This piece holds two small radio boards up against the underside of a plastic bridge on a quadcopter. Datum: the middle of that underside. The bridge is 21 mm long and 10.4 wide there, with 5 mm wide ends running out to two posts whose inner faces are 31 mm apart.

The boards come in smooth clear sleeves, 10.7 mm wide centred at x = −10.1 and 11.7 mm wide centred at x = 7.9. Both are longer than the bridge is wide. They weigh 1.1 and 1.2 g and see about 20 times gravity in a crash. An aerial lead with a small plug comes down through a 2.2 mm hole in the bridge at (1.2, 0.8) and must get past. The boards should sit no more than 1.5 mm below the bridge. We need 30 a year.

Each board pulls with about 1.2 g × 20 = 0.24 N at worst, which is little for an adhesive face of this size, so no clips or screws are needed. Foam that sticks on both sides also takes up unevenness in the print and the sleeves.

The strip is 29 x 10 mm, cut from 1 mm sheet. That length spans one board's width and most of the other's, and leaves 1 mm to each post. It sits 0.8 mm forward of the bridge's middle, so the hole for the aerial's lead lies 1.6 mm behind the strip's own centre. The hole is 3 mm across, 0.8 more than the one in the bridge, so a strip stuck on slightly off doesn't catch the plug. The corners are rounded to 1 mm.

The model, in CadQuery:

```python
"""Foam tape.

The origin is the middle of its lower face, which the boards stick to. That is 1 mm below the bridge's underside
and 0.8 mm forward (toward -y) of its middle."""

import cadquery as cq

COAX_AT, COAX_WAY_D = (1.2, 0.8), 2.2  # the aerial's lead and its plug go down through bridge and tape
TAPE_L, TAPE_W, TAPE_T, TAPE_Y, FOAM_R = 29, 10, 1, -0.8, 1  # foam tape that holds both radio boards under the bridge
TAPE_HOLE = (COAX_AT[0], COAX_AT[1] - TAPE_Y, COAX_WAY_D + 0.8)  # x, y and diameter

x, y, d = TAPE_HOLE
result = (
    cq.Workplane("XY")
    .rect(TAPE_L, TAPE_W)
    .extrude(TAPE_T)
    .edges("|Z")
    .fillet(FOAM_R)
    .cut(cq.Workplane("XY").center(x, y).circle(d / 2).extrude(TAPE_T))
)
```
